Behind a toy car hangs a dinosaur's tail, which swings out by 90° and carries the rear wing. Datum in mm: the hinge axis and the car's middle; x rearward, z up.

- The body's rear wall is at x −3.4. Its two hinge lugs lie at y 6.3 to 9.3 on each side, radius 8.7.
- Hinge pin: steel, 2.5 × 26, pressed in from the right.
- Folded, the tail rests on a lip 9.4 wide at x −2.4, z −27.7.
- Click spring: 18.2 wide, underside at z −10.6, with a 2.3 screw at x 15.6. It needs support at x 11.
- Rear wing: seats at z −4.5, with 2.3 screws from below at x 18.6, y ±18.
- The floor is at z −51.5; keep 4 clear. Rear tyres start at y ±28.6.
- 70 N sideways on the tip for ten seconds.
- Yearly need: 100,000.

The side pull on the tip governs the hinge. 70 N × 46.5 mm is 3,255 N mm; two cheeks with centres 23 mm apart take it as about 140 N each. The pin bears only 2.4 mm deep in the far cheek, so the pressure there is 140 / (2.4 × 2.5) = 23 MPa, which ABS bears for ten seconds. The far hole is blind, so the pin can't show outside.

The tail is a hollow injection-moulded wedge, 40 mm wide at the rim and under 5 mm at the tip, with walls near 1.7 mm. It opens upward, and one slide forms the pin's hole. The cheeks, 4 mm thick, run down into the side walls as ribs. Slots in the front wall let the body's lugs in. The cheeks have one draft of 0.6° from foot to top, and measure their 4 mm at the axis. Drafted both ways from z −18.5, their inner faces would lean the wrong way below it and undercut the rising core by about 0.1 mm a side.

A cross rib and a boss carry the click spring. Two ears, 8 mm across, back the wing's screws. Four saw-tooth spines give the dinosaur's look. The tip ends 5 mm above the floor.

CAD program (build123d, mm):

```python
"""Tail.

x runs rearward from the tip of the car's front wing, z up from the floor.
The brief's datum, the hinge axis, lies at TAIL: x 114.4, z 51.5.
"""

import functools
import math
from build123d import *

WALL = 1.6
DRAFT = 1
RIB_DRAFT = 0.6
GAP = 0.3  # between shells that move
LEAD_IN = 0.4  # chamfer of posts, and of bores that a pin or post enters
FAR = 200  # reach of a cut that runs right through
LEFT, RIGHT = HANDS = (-1, 1)
TAIL = (114.4, 51.5)
PILOT_D, PILOT_L, CLEAR_D, BOSS_D = 1.95, 7.5, 2.6, 4.4  # the pilot is drafted from this mouth
WELL_D, WELL_WALL, SEAT = 4.9, 1, 1.5
PIN_D = 2.5
TAIL_PIN_L = 26
KNURL_GRIP = 0.04
DRUM_DEPTH = 0.4
DRUM_PRELOAD = 0.3
DRUM_NOSE_H = 0.95
TAIL_DRUM_R = 8.7
BODY_REAR = 111
LUG_R, LUG_IN, LUG_OUT = 3, 6.3, 9.3
TAIL_TOP, TAIL_TIP = 47, 5
TAIL_ROOT = [(111.5, 14.2), (116.5, 20), (131, 20), (137, 15.5)]
TAIL_END = [(112.5, 1.2), (113.5, 2.4), (116.8, 2.4), (118.5, 1.2)]
TAIL_SWELL = 0.09  # halfway down, it is this share of its length fuller than a straight taper
TAIL_CHEEK_IN, TAIL_CHEEK_OUT = LUG_OUT + GAP, 13.6
TAIL_SPIKES, TAIL_SPIKE_H, TAIL_SPIKE_T = [36, 27, 18, 9], 7.5, 1.8
SPRING_T = 1.6
SPRING_TOP = TAIL[1] - (TAIL_DRUM_R - DRUM_DEPTH - DRUM_PRELOAD + DRUM_NOSE_H)
SPRING_ROOT = 125.4
SPRING_SCREW = 130
WING_SCREW, EAR_D, EAR_H = (133, 18), 8, 5


def tan(degrees):
    return math.tan(math.radians(degrees))


def side(out):
    """Sketch plane (x, z) at this distance to the left of the middle."""
    return Plane.XZ.offset(out)


def level(z):
    return Plane.XY.offset(z)


def both_sides(half):
    """A symmetric plan from the corners of one side."""
    return [*half, *[(c[0], -c[1], *c[2:]) for c in reversed(half)]]


def outline(corners, plane=Plane.XY, inset=0, eyes=()):
    """The face inside these corners, or inset from them, with a round eye at each (centre, radius)."""
    clockwise = sum(a[0] * b[1] - a[1] * b[0] for a, b in zip(corners, [*corners[1:], corners[0]])) < 0
    with BuildSketch(plane) as face:
        Polygon(*[c[:2] for c in corners[::-1 if clockwise else 1]], align=None)
        if inset:
            offset(amount=-inset, kind=Kind.INTERSECTION)
        for corner in (c for c in corners if len(c) > 2 and c[2] > inset + 0.2):
            fillet(face.vertices().sort_by_distance((*corner[:2], 0))[0], corner[2] - inset)
        for centre, radius in eyes:
            with Locations(centre):
                Circle(radius)
    return face.sketch


def box_corners(a0, a1, b0, b1):
    return [(a0, b0), (a1, b0), (a1, b1), (a0, b1)]


def across(corners, start, end, eyes=()):
    """A side outline extruded between two distances out."""
    with BuildPart() as prism:
        extrude(outline(corners, side(start), eyes=eyes), amount=end - start, dir=(0, -1, 0))
    return prism.part


def pillar(plane, at, d, length, taper=RIB_DRAFT):
    """A round boss or core pin that is d across on the plane and narrows along its length."""
    root = Plane(plane.from_local_coords(at), x_dir=plane.x_dir.rotate(Axis((0, 0, 0), plane.z_dir), 33), z_dir=plane.z_dir * length)
    with BuildPart(root) as pin:
        stand = (Align.CENTER, Align.CENTER, Align.MIN)
        if taper:
            Cone(d / 2, d / 2 - abs(length) * tan(taper), abs(length), align=stand)
        else:
            Cylinder(d / 2, abs(length), align=stand)
    return pin.part


def post(plane, at, d, length):
    """A round boss or core pin that is d across at its end on the plane and widens toward its root."""
    return pillar(plane.offset(length), at, d + 2 * abs(length) * tan(RIB_DRAFT), -length)


def bore(at, d, start, end):
    """A plain cylinder along y."""
    return pillar(side(start), at, d, end - start, taper=0)


def lead_in(at, d, out, way):
    """The chamfer of a bore along y whose mouth lies at this distance out, and which runs that way."""
    return pillar(side(out), at, d + 2 * LEAD_IN, way * (LEAD_IN + 0.1), taper=45)


def fork_bore(at, outer, end, d=PIN_D):
    """The hole of a hinge pin, which enters the fork's outer face on the right and ends at this distance to the left."""
    return bore(at, d - KNURL_GRIP, -outer - 0.1, end) + lead_in(at, d - KNURL_GRIP, -outer - 0.1, 1)


def cheek(corners, inner, outer, parting, eyes=()):
    """An upright plate with this side outline, thickest at the parting and drafted both ways from it."""
    low, high = min(c[1] for c in corners) - 4, max(c[1] for c in corners) + 4
    section = [(-y + way * abs(z - parting) * tan(RIB_DRAFT), z)
               for y, way, heights in ((outer, 1, (low, parting, high)), (inner, -1, (high, parting, low))) for z in heights]
    with BuildPart() as plate:
        add(across(corners, inner - 1, outer + 1, eyes))
        extrude(outline(section, Plane.YZ), amount=FAR, both=True, mode=Mode.INTERSECT)
    return plate.part


def screw_well(plane, at, depth):
    """A tube and the hollow in it, for a screw whose head bears on the plane and whose shank points along its normal."""
    tube = post(plane.offset(SEAT), at, WELL_D + 2 * WELL_WALL, -depth - SEAT)
    return tube, [post(plane, at, WELL_D, -depth - 1), pillar(plane, at, CLEAR_D, SEAT, taper=0)]


def tail_plan(z):
    """Corners of one side of the tail at this height."""
    share = (TAIL_TOP - z) / (TAIL_TOP - TAIL_TIP)
    share -= 4 * TAIL_SWELL * share * (1 - share)
    return [(a[0] + (b[0] - a[0]) * share, a[1] + (b[1] - a[1]) * share) for a, b in zip(TAIL_ROOT, TAIL_END)]


@functools.cache
def tail_body(inset=0):
    """The tail, or the hollow behind a wall of this thickness, which ends short of the tip."""
    end = TAIL_TIP + 2.2 * inset
    with BuildPart() as solid:
        loft([outline(both_sides(tail_plan(z)), level(z), inset) for z in (TAIL_TOP, (TAIL_TOP + end) / 2, end)])
        if not inset:
            fillet(solid.faces().sort_by(Axis.Z)[0].edges(), 0.8)
    return solid.part


def lug_slots():
    """The body's lugs pass through the tail's front wall here."""
    with BuildPart() as slots:
        with BuildSketch(level(TAIL[1] - TAIL_DRUM_R - 2 * GAP)):
            with Locations(*[(BODY_REAR + 1.5, hand * (LUG_IN + LUG_OUT - 0.3) / 2) for hand in HANDS]):
                Rectangle(4, LUG_OUT - LUG_IN + 0.3)
        extrude(amount=TAIL_DRUM_R, taper=-DRAFT)
    return slots.part


with BuildPart() as tail:
    add(tail_body())
    # saw-tooth spines along its back
    for z in TAIL_SPIKES:
        top = z + TAIL_SPIKE_H
        foot, back = tail_plan(z)[-1][0], tail_plan(top)[-1][0]
        spine = [(foot - 1, z + 0.6), (back - 0.25, z - 1.4, 0.5), (back - 0.1, top), (back - 1.2, top)]
        add(cheek(spine, -TAIL_SPIKE_T / 2, TAIL_SPIKE_T / 2, top))
    ears = [(WING_SCREW[0], hand * WING_SCREW[1]) for hand in HANDS]
    add([tail_body(WALL * 1.05), lug_slots()], mode=Mode.SUBTRACT)
    # hinge cheeks, which run down to the side walls as ribs; one draft from foot to top frees the rising core
    front, rear, top = TAIL[0] - LUG_R + 0.3, TAIL[0] + LUG_R, TAIL[1] + LUG_R
    plate = [(front, 20), (rear + 0.4, 20), (rear, top, LUG_R - 0.2), (front + 0.1, top, LUG_R - 0.2)]
    inside = [tail_body(WALL / 2), across(box_corners(0, FAR, TAIL_TOP, FAR), -FAR, FAR)]
    for inner, outer in ((TAIL_CHEEK_IN - 0.33, TAIL_CHEEK_OUT + 0.33), (-TAIL_CHEEK_OUT - 0.33, 0.33 - TAIL_CHEEK_IN)):
        add([cheek(plate, inner, outer, 20) & room for room in inside])
    add(fork_bore(TAIL, TAIL_CHEEK_OUT + 0.05, TAIL_PIN_L - TAIL_CHEEK_OUT + GAP), mode=Mode.SUBTRACT)  # blind on the left
    # a cross rib and a boss carry the click spring
    seat = level(SPRING_TOP - SPRING_T)
    rib = extrude(outline(box_corners(SPRING_ROOT, SPRING_ROOT + 1, -WING_SCREW[1] - 3, WING_SCREW[1] + 3), seat), amount=-TAIL_TOP, taper=-RIB_DRAFT, mode=Mode.PRIVATE)
    add([rib & tail_body(WALL / 2), post(seat, (SPRING_SCREW, 0), BOSS_D, -25) & tail_body(WALL / 2)])
    add(pillar(seat, (SPRING_SCREW, 0), PILOT_D, -PILOT_L), mode=Mode.SUBTRACT)
    for at in ears:
        add(pillar(level(TAIL_TOP), at, EAR_D, -EAR_H, taper=DRAFT))
        add(post(level(TAIL_TOP), at, EAR_D - 0.4, -12) & tail_body(WALL / 2))
        add(screw_well(level(TAIL_TOP - SEAT), at, 20)[1], mode=Mode.SUBTRACT)

result = tail.part
```
